At night, the display's LCD needs even light from behind. Three LEDs on the circuit board shine along it from one short end of the screen; your part turns that light toward the glass.

Datum is the screen's centre on the board's front, with X along the screen's long side. The LCD is 43 x 27 mm, and 39 x 23 mm of it is seen. Its two rows of 0.5 mm pins run down to the board at Y ±13.7. A reflector film of 39.4 x 24.8 mm goes under your part and a diffuser over it, each 0.2 mm thick. With both films the stack may be 2.3 mm high at most. The board is 1.6 mm thick and has 1.6 mm holes at X -20.7, Y -10.8 and at X 20.7, Y 10.8 to locate you; don't stand out behind it. 100,000 a year, -20 to +60 °C.

Clear acrylic carries light well along its length, and injection moulding gives the plate, its pegs and its pattern in one shot. The dots that throw the light forward are a texture of the mould. The gate is at the end away from the LEDs, so that the entry edge stays clean.

The plate is 43 x 25 mm: as long as the LCD, and 0.95 mm clear of the pins on each side. At 1.5 mm thick, it makes a stack of 1.9 mm with both films. Its edges have 1 degree of draft.

Two 1.2 mm pegs, at X -20.7 and X 20.7 and both at Y -10.8, locate it with 0.2 mm of play all round. They stand outside the reflector's ends, so the film needs no holes. They are 1.8 mm long, through film height and board, and end flush with the board's back.

With pegs on opposite corners, the plate also goes in turned by half a turn. The gate is then at the LEDs, and so are the dots meant for the far end, which must be denser, so the light is uneven. With both pegs along one long side, a turned plate finds no holes under them. The board's designer is asked to move the 1.6 mm hole at X 20.7 from Y 10.8 to Y -10.8 to match. That must be settled before the mould is made: on the board as it is, this peg finds no hole and the plate can't lie flat.

The part in OpenSCAD (millimetres):

```openscad
// Light guide. Its back is at z = 0, on the reflector film, 0.2 mm in front of the board.

$fn = 96;

LCD_W = 43;
GUIDE_H = 25;
GUIDE_T = 1.5;
FILM_T = 0.2;
GUIDE_PEG_D = 1.2;
GUIDE_PEGS = [[-20.7, -10.8], [20.7, -10.8]]; // along one long side, so that the plate can't go in turned
BOARD_T = 1.6;

DRAFT = 1; // degrees
eps = 0.01;

// Its dot pattern is a texture of the mould
module guide() {
    inset = GUIDE_T * tan(DRAFT);

    linear_extrude(GUIDE_T, scale = [1 - 2 * inset / LCD_W, 1 - 2 * inset / GUIDE_H])
        square([LCD_W, GUIDE_H], center = true);

    for (p = GUIDE_PEGS)
        translate([p.x, p.y, -FILM_T - BOARD_T])
            cylinder(d = GUIDE_PEG_D, h = FILM_T + BOARD_T + eps);
}

guide();
```
